- Closes a servo motor's rear; carries brake, rear bearing and position sensor. 3,000 a year, IP54.
- Datum: stator's rear face, z to the rear, angles seen from the rear.
- Stator: octagon 219 across flats. On a 222 circle, M8 bolts at 22.5° and every 90°, and 6 mm pins at 157.5° and 337.5°. Windows 12 wide, 208 across, in line with the bolts. Winding ends: radii 75 to 99, to z = 26.
- Brake: 148 diameter, 63.9 long, mounting face at z = 88; three M6 on a 132 circle from 82.5°; 32 N m.
- Steel bearing sleeve: 58.08 diameter from z = 89, with a 62 x 2 collar ending at 119.8; 0.6 kN.
- Sensor: face at z = 120, four M4 on a 106 circle from 67.5°.
- Cover: octagon 186.5 across flats, wall 3.5, M5 at radius 94, 112.5° and 292.5°.
- Power receptacle on top: 44.5 square, holes 34.9 apart, barrel 34.
- Four leads pass from brake room to sensor, sealed. Earth screw M5. M8 lifting eye.

One casting gives all these seats a common axis. Gravity die-cast A356 suits the mix of thick bosses and a wall that starts at about 4 mm by the stator. The die parts at z = 69, through the middle of the receptacle's pedestal and the lifting boss, so both draw; one slide cores the pedestal's window.

A 5 mm end wall divides the brake room from the sensor. In front of it a machined ring takes the brake at z = 88, and eight ribs, bored to 148.2 mm, centre it. Behind it a boss holds the sleeve in a 58 mm bore, a shrink fit of 0.08 mm that still grips when warm. Four posts, ribbed to that boss, carry the sensor.

The leads pass an M16 thread for a sealed gland. A plain round skim for the cover's land would come within 0.45 mm of that thread, which leaves too little face for a seal under the gland's hexagon. So the skim spares a 24 mm seat round the thread, cast 1 mm proud and milled flat at z = 95. It carries the whole hexagon, 19 across flats, and stays 2.9 mm inside the cover's wall. Four lugs stand inside the cover's land and centre the cover. The stator sits on four spigot segments of 207.95 mm.

The model, in CadQuery:

```python
"""Rear housing."""

import math
import cadquery as cq

STOCK = 1.2
SKIM = 1  # taken off cast faces that only have to be flat
SPIGOT_PLAY = 0.05
LEAD_IN = 0.5
TAP_DRILL = {2.5: 2.05, 3: 2.5, 4: 3.3, 5: 4.2, 6: 5, 8: 6.8, 16: 14.5}
DRILL_POINT = 140
REAR_L = 95
LAND = REAR_L - SKIM
BODY_CORNER = 3
SPIGOT_D = 208
SPIGOT_FROM = 101.5
SPIGOT_W = 10
SPIGOT_H = 3
SPIGOT_LEAD = 0.7
FLANGE = 221
AXIS_H = FLANGE / 2
TIE_PCD = 222
TIE_START = 22.5
TIE_BOLT = 8
DOWEL_ANGLES = (157.5, 337.5)
DOWEL_D = 6
DOWEL_DEPTH = 10
DOWEL_BOSS_D = 12
EYE_X = 60
EYE_D = 15
EYE_THREAD = 8
EYE_DEPTH, EYE_DRILLED, EYE_SEAT_D, EYE_SKIM = 15, 17, 17, 0.3  # for a JIS B 1168 M8 eye bolt, whose collar is 16 across
WEB_T = 4
PARTING, BEAD_H, BEAD_W, REAR_DRAFT, REAR_BACK_DRAFT = 69, 0.3, 1, 1, 2  # the die's parting leaves a fine bead all round
REAR_AF = FLANGE - 2 * BEAD_H
REAR_GATE = (70, 4)  # underneath, trimmed level with the bead
REAR_ROOM_AF, REAR_ROOM_DRAFT, END_WALL = 210, 1, 5
REAR_TIE_BOSS_D, TIE_TAP, TIE_DRILLED = 14, 20, 25
PEDESTAL_TOP = 121
REAR_BOSS_D, CODER_SEAT, POST_D, POST_START = 69, 120, 10, 67.5
SLEEVE_D = 58
SLEEVE_COLLAR_D = 62
SLEEVE_COLLAR_T = 2
SLEEVE_SUNK = 0.2
SLEEVE_END = CODER_SEAT - SLEEVE_SUNK
SLEEVE_SEAT = SLEEVE_END - SLEEVE_COLLAR_T
BRAKE_SEAT, BRAKE_RING, BRAKE_ANGLE, REGISTER_H = 88, (61, 71), 22.5, 5
BRAKE_SCREW = 6
BRAKE_BOSS_D = 13
BRAKE_BOSS_END = 106
GLAND_R = 81
GLAND_THREAD = 16
GLAND_SEAT_D = 24  # carries the gland's whole hexagon, 19 across flats
EARTH_R = 83
EARTH_ANGLE = 60
EARTH_SEAT = 81
EARTH_BOSS_D = 12
EARTH_SCREW = 5
LUG_L, LUG_T, LUG_H, LUG_PLAY = 30, 3.5, 4, 0.3  # they centre cover and gasket
COVER_AF = 186.5
COVER_WALL = 3.5
COVER_SCREW_R, COVER_SCREW_ANGLES = 94, (112.5, 292.5)
COVER_SCREW = 5
COVER_TAP = 13
COVER_DRILLED = 16
COVER_BOSS_D = 12
LAND_R = COVER_AF / 2 - COVER_WALL - LUG_PLAY
POWER = dict(flange=44.5, corner=4.8, holes=34.9, thread=38.1, tpi=18, nose=36.5, bore=33.5, high=21, barrel=34, window=35,
             pin=3.6, spacing=9.1, rings=1, sunk=2.5)  # MS3102A24-10P
SOCKET_SCREW = 3
SOCKET_TAP, SOCKET_DRILLED = 4.9, 5.7
BRAKE_D = 148
BRAKE_PCD = 132
CODER_PCD = 106
CODER_SCREW = 4
CODER_TAP = 12
CODER_DRILLED = 15


def tan(degrees):
    return math.tan(math.radians(degrees))


def polar(radius, degrees):
    return radius * math.cos(math.radians(degrees)), radius * math.sin(math.radians(degrees))


def circle_of(diameter, count, start=0):
    return [polar(diameter / 2, start + k * 360 / count) for k in range(count)]


TIE_HOLES = circle_of(TIE_PCD, 4, TIE_START)
DOWEL_HOLES = [polar(TIE_PCD / 2, a) for a in DOWEL_ANGLES]
BRAKE_HOLES = circle_of(BRAKE_PCD, 3, BRAKE_ANGLE + 60)
CODER_HOLES = circle_of(CODER_PCD, 4, POST_START)
COVER_HOLES = [polar(COVER_SCREW_R, a) for a in COVER_SCREW_ANGLES]
GLAND_AT = polar(GLAND_R, BRAKE_ANGLE)
EARTH_AT = polar(EARTH_R, EARTH_ANGLE)


def octagon(across, corner=BODY_CORNER):
    points = circle_of(across / math.cos(math.radians(22.5)), 8, 22.5)
    return cq.Sketch().polygon(points + points[:1]).vertices().fillet(corner)


def square(side):
    return cq.Sketch().rect(side, side)


def drafted(outline, start, end, draft):
    """The outline, drawn from z = start to z = end; it narrows by the draft on its way."""
    return cq.Workplane(origin=(0, 0, start)).placeSketch(outline).extrude(end - start, taper=draft)


def turned(profile):
    """A solid of revolution about z, through corners (radius, z)."""
    return cq.Workplane("XZ").polyline(profile).close().revolve(360, (0, 0), (0, 1))


def boss(diameter, start, end, draft):
    """A round boss or core pin, of that diameter at z = start, narrowing toward z = end."""
    return turned([(0, start), (diameter / 2, start), (diameter / 2 - abs(end - start) * tan(draft), end), (0, end)])


def rib(r_from, r_to, thick, start, end, draft):
    """A radial rib along x, of that thickness at z = start."""
    long, narrowing = r_to - r_from, 2 * abs(end - start) * tan(draft)
    return (
        cq.Workplane(origin=((r_from + r_to) / 2, 0, start))
        .rect(long, thick)
        .workplane(offset=end - start)
        .rect(long - narrowing, thick - narrowing)
        .loft(ruled=True)
    )


def point_length(diameter):
    return diameter / 2 / tan(DRILL_POINT / 2)


def blind_hole(diameter, depth, drill, drilled, sink=LEAD_IN):
    """A tapped or reamed hole from z = 0 toward +z, with its chamfer and the drilled hole beyond it."""
    return turned([(0, -2), (diameter / 2 + sink, -2), (diameter / 2 + sink, 0), (diameter / 2, sink), (diameter / 2, depth),
                   (drill / 2, depth), (drill / 2, drilled), (0, drilled + point_length(drill))])


def tapped(size, depth, drilled):
    return blind_hole(size, depth, TAP_DRILL[size], drilled, min(LEAD_IN, size / 10))


def through(diameter, start, end):
    return boss(diameter, start, end, 0)


def spots(points, z=0):
    return cq.Workplane(origin=(0, 0, z)).pushPoints(points)


def ring(count, start=0):
    return cq.Workplane().polarArray(0, start, 360, count)


def placed(feature, places):
    """The feature, repeated at each of the places."""
    return places.eachpoint(lambda loc: feature.val().moved(loc), True)


def spigot_ribs(tip, floor):
    """One on each tie bolt's boss; their tips stand over the rim, as stock for the spigot."""
    return placed(rib(SPIGOT_FROM, SPIGOT_D / 2 + STOCK, SPIGOT_W, tip, floor, -1), ring(4, TIE_START))


def stator_face():
    """What is cut from a housing's rim, which lies at z = 0, to leave its spigot."""
    r, clear = (SPIGOT_D - SPIGOT_PLAY) / 2, SPIGOT_H + 2 * STOCK
    return turned([(0, -SPIGOT_H), (r - SPIGOT_LEAD, -SPIGOT_H), (r, SPIGOT_LEAD - SPIGOT_H), (r, 0), (FLANGE, 0),
                   (FLANGE, -clear), (0, -clear)])


def lifting_thread():
    """From the top of its boss at z = 0, which is skimmed flat for the eye's collar."""
    thread = tapped(EYE_THREAD, EYE_DEPTH, EYE_DRILLED).translate((0, 0, EYE_SKIM))
    return through(EYE_SEAT_D, -2, EYE_SKIM).union(thread)


def socket_holes(size):
    return [(sx * size["holes"] / 2, sy * size["holes"] / 2) for sx, sy in ((1, 1), (-1, 1), (-1, -1), (1, -1))]


def power_seat():
    """On top of the pedestal, facing down into it."""
    return cq.Workplane("XZ", origin=(0, PEDESTAL_TOP, PARTING))


def double_drafted(outline):
    """Drawn both ways from the rear housing's parting line."""
    return drafted(outline, PARTING, -STOCK, REAR_DRAFT).union(drafted(outline, PARTING, REAR_L, REAR_BACK_DRAFT))


def rear_room():
    """The room for the rear end turns and the brake."""
    floor = REAR_L - END_WALL
    room = drafted(octagon(REAR_ROOM_AF, 8), -STOCK, floor, REAR_ROOM_DRAFT).faces(">Z").edges().fillet(2)
    for points, diameter in ((TIE_HOLES, REAR_TIE_BOSS_D), (DOWEL_HOLES, DOWEL_BOSS_D)):
        room = room.cut(placed(boss(diameter, -STOCK, floor, -REAR_ROOM_DRAFT), spots(points)))
    return room


def pedestal():
    """Carries the power receptacle; the parting line runs through its middle."""
    half, lean, top = POWER["flange"] / 2, POWER["flange"] / 2 * tan(REAR_BACK_DRAFT), PEDESTAL_TOP + STOCK
    plan = (
        cq.Sketch()
        .polygon([(half + lean, 0), (half, half), (-half, half), (-half - lean, 0), (-half, -half), (half, -half), (half + lean, 0)])
        .vertices(">Y or <Y")
        .fillet(POWER["corner"])
    )
    return (
        cq.Workplane("XZ", origin=(0, top + 1, PARTING))
        .placeSketch(plan)
        .extrude(top + 3 - REAR_AF / 2)
        .intersect(double_drafted(square(2 * (top + 0.3))))
    )


def rear_eye_boss():
    return (
        cq.Workplane("XZ", origin=(-EYE_X + EYE_D / 2 + 1, AXIS_H, PARTING))
        .slot2D(2 * EYE_D + 2, EYE_D)
        .extrude(2 * EYE_D)
        .intersect(double_drafted(square(REAR_AF)))
    )


def window_core():
    """The slide's pin, which cores the pedestal."""
    return placed(boss(POWER["window"] - 2 * STOCK, -2, 24, 2), power_seat())


def rear_casting():
    """As it leaves the die."""
    floor, seat, top = REAR_L - END_WALL, BRAKE_SEAT - STOCK, CODER_SEAT + STOCK
    bore = SLEEVE_D / 2 - STOCK
    casting = double_drafted(octagon(REAR_AF)).faces(">Z").edges().fillet(1.5)
    for side in (-1, 1):
        casting = casting.union(drafted(octagon(REAR_AF + 2 * BEAD_H), PARTING, PARTING + side * BEAD_W / 2, 10))
    casting = (
        casting.union(pedestal())
        .union(rear_eye_boss())
        .cut(rear_room())
        .union(spigot_ribs(-STOCK - SPIGOT_H, floor + 1))
    )
    # inside the end wall: brake seat, register ribs, bosses
    casting = (
        casting.union(turned([(BRAKE_RING[0] - 0.6, floor + 1), (BRAKE_RING[0], seat), (BRAKE_RING[1], seat),
                              (BRAKE_RING[1] + 0.6, floor + 1)]))
        .union(placed(rib(BRAKE_D / 2 - STOCK - 0.3, REAR_ROOM_AF / 2 + 1, WEB_T + 0.5, floor + 1, BRAKE_SEAT - REGISTER_H, 3), ring(8)))
        .union(placed(boss(EARTH_BOSS_D, floor + 1, EARTH_SEAT - STOCK, 3), spots([EARTH_AT])))
        .union(placed(boss(13, floor + 1, REAR_L - COVER_DRILLED - 3, 3), spots(COVER_HOLES)))
        .union(placed(rib(COVER_SCREW_R, SPIGOT_D / 2 + 2, 12, floor + 1, REAR_L - COVER_DRILLED - 3, 3), ring(2, COVER_SCREW_ANGLES[0])))
    )
    # behind the end wall: bearing boss, posts for the pulse coder, brake bosses, lugs, gland's seat
    casting = (
        casting.union(boss(REAR_BOSS_D + 1.6, REAR_L - 1, top, 2))
        .union(placed(boss(POST_D + 1.8, REAR_L - 1, top, 2), spots(CODER_HOLES)))
        .union(placed(boss(BRAKE_BOSS_D + 1, REAR_L - 1, BRAKE_BOSS_END, 3), spots(BRAKE_HOLES)))
    )
    roots = cq.selectors.BoxSelector((-90, -90, REAR_L - 0.1), (90, 90, REAR_L + 0.1), boundingbox=True)
    casting = (
        casting.edges(roots)
        .fillet(1.5)
        .union(placed(rib(REAR_BOSS_D / 2 - 2, CODER_PCD / 2, WEB_T + 0.5, REAR_L - 1, CODER_SEAT - 4, 2), ring(4, POST_START)))
        .union(placed(rib(LAND_R - LUG_T, LAND_R, LUG_L, REAR_L, REAR_L + LUG_H, 10), ring(4)))
        .union(placed(boss(GLAND_SEAT_D, REAR_L - 1, REAR_L + SKIM, 3), spots([GLAND_AT])))
    )
    # cored holes
    return (
        casting.cut(turned([(0, floor), (bore, floor), (bore - 0.5, (floor + top) / 2), (bore, top), (0, top)]))
        .cut(window_core())
    )


def land_skim():
    """What is cut for the land of the cover's gasket; it spares the gland's seat."""
    return (
        turned([(LAND_R, LAND), (REAR_AF, LAND), (REAR_AF, CODER_SEAT), (LAND_R, CODER_SEAT)])
        .cut(placed(through(GLAND_SEAT_D, LAND - 1, CODER_SEAT + 1), spots([GLAND_AT])))
    )


bore, collar, register = SLEEVE_D / 2, SLEEVE_COLLAR_D / 2 + 0.25, BRAKE_D / 2 + 0.1
gate = cq.Workplane(origin=(0, -REAR_AF / 2 - BEAD_H, PARTING)).box(REAR_GATE[0], 1, REAR_GATE[1], centered=(True, False, True))
housing = (
    rear_casting()
    .union(gate)
    .cut(stator_face())
    .cut(through(FLANGE, CODER_SEAT, CODER_SEAT + 2 * STOCK))
)
# brake seat with its register, and the seat of the bearing's sleeve
housing = (
    housing.cut(turned([(0, BRAKE_SEAT - REGISTER_H - 1), (register, BRAKE_SEAT - REGISTER_H - 1), (register, BRAKE_SEAT), (bore, BRAKE_SEAT),
                        (bore, SLEEVE_SEAT - LEAD_IN), (bore + LEAD_IN, SLEEVE_SEAT), (collar, SLEEVE_SEAT), (collar, CODER_SEAT), (0, CODER_SEAT)]))
    .cut(placed(tapped(TIE_BOLT, TIE_TAP, TIE_DRILLED), spots(TIE_HOLES)))
    .cut(placed(blind_hole(DOWEL_D, DOWEL_DEPTH + 1, DOWEL_D - 0.2, DOWEL_DEPTH + 3), spots(DOWEL_HOLES)))
    .cut(placed(through(BRAKE_SCREW, BRAKE_SEAT, BRAKE_BOSS_END), spots(BRAKE_HOLES)))
    .cut(placed(through(EARTH_BOSS_D, EARTH_SEAT - 2 * STOCK, EARTH_SEAT), spots([EARTH_AT])))
    .cut(placed(through(EARTH_SCREW, EARTH_SEAT, REAR_L), spots([EARTH_AT])))
    .cut(placed(through(GLAND_SEAT_D + 2, REAR_L, REAR_L + 2 * SKIM), spots([GLAND_AT])))
    .cut(placed(through(GLAND_THREAD, BRAKE_SEAT, REAR_L), spots([GLAND_AT])))
    .cut(placed(tapped(CODER_SCREW, CODER_TAP, CODER_DRILLED).mirror("XY"), spots(CODER_HOLES, CODER_SEAT)))
)
# land of the cover's gasket, which also sizes the lugs
housing = (
    housing.cut(land_skim())
    .cut(placed(through(COVER_BOSS_D + 2, LAND, REAR_L), spots(COVER_HOLES)))
    .cut(placed(tapped(COVER_SCREW, COVER_TAP, COVER_DRILLED).mirror("XY"), spots(COVER_HOLES, LAND)))
)
# seat of the power receptacle, and the lifting thread
housing = (
    housing.cut(power_seat().rect(2 * POWER["flange"], 2 * POWER["flange"]).extrude(-2))
    .cut(placed(through(POWER["window"], 0, 22), power_seat()))
    .cut(placed(tapped(SOCKET_SCREW, SOCKET_TAP, SOCKET_DRILLED), power_seat().pushPoints(socket_holes(POWER))))
    .cut(placed(lifting_thread(), cq.Workplane("XZ", origin=(-EYE_X, REAR_AF / 2, PARTING))))
)

result = housing
```
